Between the foot of a robot's mast and its low front deck, a cover must close the space over the chassis and carry the hood of a floor camera. Taking the hall floor under the drive axle as origin, x forward, the chassis plate's top is at z = 45. Two bars at y = ±184 offer a support at z = 73, with M5 threads at x = -60 and 70. The mast's housing lands on the cover's two rear corners with tabs, from x = -78 to -48 and from y = ±160 to ±200, and the screws at x = -60 hold these down too. Between the tabs the housing's front face is at x = -76, clear of the hood, and ends 0.5 mm above the cover. The front deck's lining begins at x = 94. The hood has a foot of 138 x 128 mm centred on the axle and is screwed on from below at x = ±57; the camera in it looks straight down through the cover. Hood and camera weigh well under 1 kg. The hall is dry, and 200 are needed each year.

With so little load the cover can be plain sheet: 2 mm S235, laser-cut, bent and powder coated.

It is an upturned tray. The top lies on the two bars and ends at z = 75. Flanges at the front and both sides turn down to z = 46 and hide the space below. They stop 1 mm above the chassis plate, so the cover always rests on the bars and not on its edges. The rear stays open, because the mast's housing closes it.

The cover is 400 mm wide and its front face is at x = 93, 1 mm short of the lining.

A window of 96 x 100 mm gives the camera its view and still lies inside the hood's foot all round. Two 3.4 mm holes beside it take the hood's screws from below, so the hood goes on before the cover is fitted. Four 5.5 mm holes match the threads in the bars.

CAD program (build123d, mm):

```python
"""Step."""

from build123d import *

SIDES = (1, -1)  # left, right
CLEARANCE = {3: 3.4, 4: 4.5, 5: 5.5, 6: 6.6, 8: 9, 10: 11, 12: 13.5, 14: 15.5, 16: 17.5}
GROUND_CLEARANCE, FLOOR_T = 25, 10
FLOOR = GROUND_CLEARANCE + FLOOR_T  # top of the chassis floor
SEAM = 1
PLATE_ROUND = 6
DOUBLER_T = 10
KEEL_Y = 184
COVER_T = 2
HOUSING_KNEE = (-76, 266)
STEP_X, STEP_HALF, STEP_TOP = 93, 200, 75
STEP_SCREW_X, STEP_WINDOW = (-60, 70), (96, 100)
HOOD_SCREWS = [(s * 57, 0) for s in SIDES]
WAYS = {"+X": (1, 0, 0), "-X": (-1, 0, 0), "+Y": (0, 1, 0), "-Y": (0, -1, 0), "+Z": (0, 0, 1), "-Z": (0, 0, -1)}
FROM_TOP = (Align.CENTER, Align.CENTER, Align.MAX)


def both_sides(points):
    return [(x, s * y) for s in SIDES for x, y in points]


def spots(way, level, points):
    """Places on a face that looks along way and lies at level; points hold the other two coordinates."""
    k = "XYZ".index(way[1])
    return [Location(Plane((*p[:k], level, *p[k:]), x_dir=(0, 1, 0) if k == 0 else (1, 0, 0), z_dir=WAYS[way])) for p in points]


def side_plane(y):
    """The plane of x and z at y; it looks toward -y."""
    return Plane.XZ.offset(-y)


def drill(places, d, depth):
    with Locations(*places):
        Cylinder(d / 2, depth, align=FROM_TOP, mode=Mode.SUBTRACT)


def shifted(points, by):
    """A run of straight lines, moved to its left."""
    ways = [(Vector(*b) - Vector(*a)).normalized() for a, b in zip(points, points[1:])]
    normals = [Vector(-w.Y, w.X) for w in ways]
    pairs = zip([normals[0], *normals], [*normals, normals[-1]])
    return [tuple(Vector(*p) + (a + b) * (by / (1 + a.dot(b))))[:2] for p, (a, b) in zip(points, pairs)]


def rounded(corners):
    """A face through corners (x, y) or (x, y, radius)."""
    area = sum(a[0] * b[1] - b[0] * a[1] for a, b in zip(corners, [*corners[1:], corners[0]]))
    with BuildSketch() as face:
        Polygon(*[c[:2] for c in (corners if area > 0 else corners[::-1])], align=None)
        for x, y, radius in (c for c in corners if len(c) > 2 and c[2]):
            fillet(face.vertices().sort_by_distance((x, y, 0))[0], radius)
    return face.sketch


def bent(points, t, radius=None):
    """The section of a sheet of thickness t that is bent along points, with that inside radius; the metal lies left of the line."""
    radius, other = radius or t, shifted(points, t)
    left = [None, *[(b[0] - a[0]) * (c[1] - b[1]) > (b[1] - a[1]) * (c[0] - b[0]) for a, b, c in zip(points, points[1:], points[2:])], None]
    near = [(*p, 0 if turn is None else radius + t * turn) for p, turn in zip(points, left)]
    far = [(*p, 0 if turn is None else radius + t * (not turn)) for p, turn in zip(other, left)]
    return rounded(near + far[::-1])


def prism(section, axis, span, mode=Mode.ADD):
    """Extrudes a section along X (drawn in y, z), Y (drawn in x, z) or Z (drawn in x, y) over span."""
    low, high = sorted(span)
    plane = {"X": Plane.YZ.offset(low), "Y": side_plane(high), "Z": Plane.XY.offset(low)}[axis]
    extrude(plane * section, amount=high - low, dir=plane.z_dir, mode=mode)


def oblong(plane, size, radius, depth, mode=Mode.SUBTRACT):
    """A window or pad with round corners, from a plane along its normal."""
    with BuildSketch(plane) as outline:
        if 2 * radius < size[1]:
            RectangleRounded(*size, radius)
        else:
            SlotOverall(*size)
    extrude(outline.sketch, amount=depth, mode=mode)


DOUBLER_TOP = FLOOR + DOUBLER_T

rear, low, flat = HOUSING_KNEE[0] - COVER_T, DOUBLER_TOP + SEAM, 2 * COVER_T
with BuildPart() as step:
    prism(bent([(STEP_HALF, low), (STEP_HALF, STEP_TOP), (-STEP_HALF, STEP_TOP), (-STEP_HALF, low)], COVER_T), "X", (rear, STEP_X - flat))
    prism(bent([(STEP_X, low), (STEP_X, STEP_TOP), (0, STEP_TOP)], COVER_T), "Y", (flat - STEP_HALF, STEP_HALF - flat))
    oblong(Plane.XY.offset(STEP_TOP), STEP_WINDOW, PLATE_ROUND, -COVER_T)
    drill(spots("+Z", STEP_TOP, both_sides([(x, KEEL_Y) for x in STEP_SCREW_X])), CLEARANCE[5], COVER_T)
    drill(spots("+Z", STEP_TOP, HOOD_SCREWS), CLEARANCE[3], COVER_T)

result = step.part
```
